- First link of a wire-driven bending arm that works in a patient's mouth under a film. It joins the arm to its shaft.
- Datum: the shaft's front end and axis. The shaft is a tube, 10 mm outside and 8.4 mm inside.
- Next link: turns ±15° on two 2 mm pins, on a cross axis 3.85 mm ahead of the datum. This piece must stop it at 15°. Its disc begins 2.15 mm beyond that axis, and its prongs lie 0.75 to 1.85 mm from the centre.
- Four 0.8 mm wires run 3.7 mm from the axis, every 90°, two of them in line with the pins. A 1.2 mm tube runs down the centre.
- A sheath of 10 mm bore is bonded on outside.
- Loads: 340 N thrust, 40 N tug, 0.5 N m twist.
- 10 a year.

At 10 mm across, with holes and ears in one small body, this is a turned blank with milled ears, in stainless 304, which also takes the welds of the pins.

A disc 10 mm across and 1.7 mm thick closes the shaft's end and gives the sheath its bond. Behind it a spigot of 8.34 mm reaches 6 mm into the tube and is glued there. The wires' 1 mm holes reach 4.2 mm from the axis, just past the spigot's 4.17 mm radius. Drilled, they would leave torn edges, so the spigot has open notches instead. About 97 mm² of bond remains, and the twist loads it with 1.2 MPa.

Two ears, 1.2 mm thick, stand outside the next link's prongs with 0.05 mm of play. Each takes 170 N, which is 71 MPa on its pin hole.

The ears are also the stop. They are 3.6 mm wide and reach 1.74 mm past the pivot, so their corners meet the next disc at exactly 15°.

CAD program (CadQuery, mm):

```python
"""Root link."""

from math import cos, radians, sin
import cadquery as cq

SIDES = (-1, 1)

ARM_D = 10
ARM_WALL = 0.8
LINK_PITCH = 6
PIVOT_RANGE = 15
DISC_T = 1.7
HALF_GAP = (LINK_PITCH - DISC_T) / 2  # each pivot lies midway between two discs, so that the wires run in plain arcs
EAR_X = (1.9, 3.1)
EAR_W = 3.6
EAR_END = (HALF_GAP - EAR_W / 2 * sin(radians(PIVOT_RANGE))) / cos(radians(PIVOT_RANGE))  # the ears' corners end the bend, while the rims are still 3 apart
PIN_D = 2
ROOT_SPIGOT = 6
WIRE_R = 3.7
WIRE_HOLE = 1
LUMEN = 1.3


def link_ears(face_z):
    """Two ears on the face, which carry the pins of the next link along x."""
    pivot = face_z + HALF_GAP
    ears = (
        cq.Workplane("XY", origin=(0, 0, face_z))
        .pushPoints([(s * sum(EAR_X) / 2, 0) for s in SIDES])
        .rect(EAR_X[1] - EAR_X[0], EAR_W)
        .extrude(HALF_GAP + EAR_END)
    )
    pin = cq.Workplane("YZ", origin=(0, 0, pivot)).circle(PIN_D / 2).extrude(ARM_D / 2, both=True)
    return ears.cut(pin)


def link_ways(z0, z1):
    return (
        cq.Workplane("XY", origin=(0, 0, z0))
        .circle(LUMEN / 2)
        .polarArray(WIRE_R, 0, 360, 4)
        .circle(WIRE_HOLE / 2)
        .extrude(z1 - z0)
    )


ROOT_SPIGOT_D = ARM_D - 2 * ARM_WALL - 0.06


def notched_plug(z0, z1, notch):
    """Fits the shaft's bore, with a round notch for each wire."""
    plug = cq.Workplane("XY", origin=(0, 0, z0)).circle(ROOT_SPIGOT_D / 2).extrude(z1 - z0)
    notches = (
        cq.Workplane("XY", origin=(0, 0, z0))
        .polarArray(WIRE_R - WIRE_HOLE / 2 - 0.1 + notch / 2, 0, 360, 4)
        .circle(notch / 2)
        .extrude(z1 - z0)
    )
    return plug.cut(notches)


link = (
    notched_plug(-ROOT_SPIGOT, 0, 2.6)
    .union(cq.Workplane("XY").circle(ARM_D / 2).extrude(DISC_T))
    .union(link_ears(DISC_T))
    .cut(link_ways(-ROOT_SPIGOT, DISC_T))
)

result = link
```
